A sack truck has a nose that folds down to lengthen its platform, and this piece is the outline of that nose. It joins a 20 mm hinge tube between two uprights whose inner faces are 330 mm apart; lowered, it rests on the platform's front edge, 255 mm ahead of the hinge axis and 13.2 mm below it, with the floor 17.2 mm below the axis. Two straps on the hinge tube have their outer edges 131 mm each side of the middle, and the piece should use them to limit side play to about 1 mm. Goods 400 mm deep stand on it, and when the truck is lifted, up to 600 N may bear on its tip. It is left out in the rain; 20,000 a year.

Sloping from the hinge down over the platform's edge, an 18 mm tube reaches the floor about 500 mm out. So the top's axis is 505 mm from the hinge: the tip meets the floor, and a 400 mm load has room to spare.

The tube is S355, 18 x 1.2 mm, with two bends of 50 mm radius. If it alone carried 600 N at the tip, the platform's edge would bend it with 600 x 250 / 499 = 301 MPa. S235 would yield.

The legs stand 146 mm each side, so the tubes span 310 mm and clear the uprights by 10 mm, and the wider feet clear them by 5 mm. The feet are pressed flat, 27.6 mm wide along the hinge tube. Their inner edges pass the straps with 1.2 mm. The flats are only 5 mm long, because they are weak in bending. A 3 mm hole through one wall, centred 3 mm above each flat, drains the leg when the nose is up. Without it, rain that seeps in would stay and rust the leg from inside.

CAD program (CadQuery, mm):

```python
"""Nose bow, drawn with the nose up: the origin is on the hinge axis, midway between the legs, and z runs up the legs."""

from math import pi
import cadquery as cq

WALL = 1.2
TUBE_D, BOW_R = 18, 50  # the tube, and the radius of its bends
RUN_OUT = 1.2 * TUBE_D
HINGE_D = 20
NOSE_HALF = 146
NOSE_L = 505
NOSE_ROOT = 5
VENT_D, VENT_UP = 3, 3  # each leg drains at its lowest point, just above the flat


def oval(width, thick, z):
    """A section of a tube that is being pressed flat: two sides and two round edges."""
    x, r = max(width - thick, 0.5) / 2, thick / 2
    if width <= thick:
        # The round section is one full circle, with its seam beside the middle of the lower side.
        y = (r * r - x * x) ** 0.5
        plane = cq.Plane(origin=(0, 0, z), xDir=(-x, -y, 0), normal=(0, 0, -1))
        return cq.Workplane(plane).circle(r).val()
    return (
        cq.Workplane("XY", origin=(0, 0, z))
        .moveTo(-x, r)
        .lineTo(x, r)
        .threePointArc((width / 2, 0), (x, -r))
        .lineTo(-x, -r)
        .threePointArc((-width / 2, 0), (-x, r))
        .wire()
        .val()
    )


def pressed_end(length, wall=WALL):
    """A tube's end pressed flat across y, from its tip at z = 0 to where it is round again."""
    bore, width, thick = TUBE_D - 2 * wall, pi * (TUBE_D - wall) / 2 + wall, 2 * wall
    outside = cq.Solid.makeLoft([oval(width, thick, length), oval(TUBE_D, TUBE_D, length + RUN_OUT)])
    inside = cq.Solid.makeLoft([oval(width - thick, 0.1, length), oval(bore, bore, length + RUN_OUT)])
    return (
        cq.Workplane("XY")
        .slot2D(width, thick)
        .extrude(length)
        .union(cq.Workplane(obj=outside))
        .cut(cq.Workplane(obj=inside))
    )


feet = [(s * NOSE_HALF, 0, HINGE_D / 2) for s in (-1, 1)]
corner_x = NOSE_HALF
top = NOSE_L
flat = NOSE_ROOT

start_z = HINGE_D / 2 + flat + RUN_OUT
line = (
    cq.Workplane("XZ")
    .moveTo(-corner_x, start_z)
    .lineTo(-corner_x, top - BOW_R)
    .tangentArcPoint((BOW_R, BOW_R))
    .lineTo(corner_x - BOW_R, top)
    .tangentArcPoint((BOW_R, -BOW_R))
    .lineTo(corner_x, start_z)
    .wire()
)
part = (
    cq.Workplane("XY", origin=(-corner_x, 0, start_z))
    .circle(TUBE_D / 2)
    .circle(TUBE_D / 2 - WALL)
    .sweep(line)
)
vent = cq.Workplane("XZ", origin=(0, 0, flat + VENT_UP)).circle(VENT_D / 2).extrude(-TUBE_D)  # from the tube's axis, through one wall
end = pressed_end(flat).cut(vent)
for foot in feet:
    part = part.union(end.translate(foot))

result = part
```
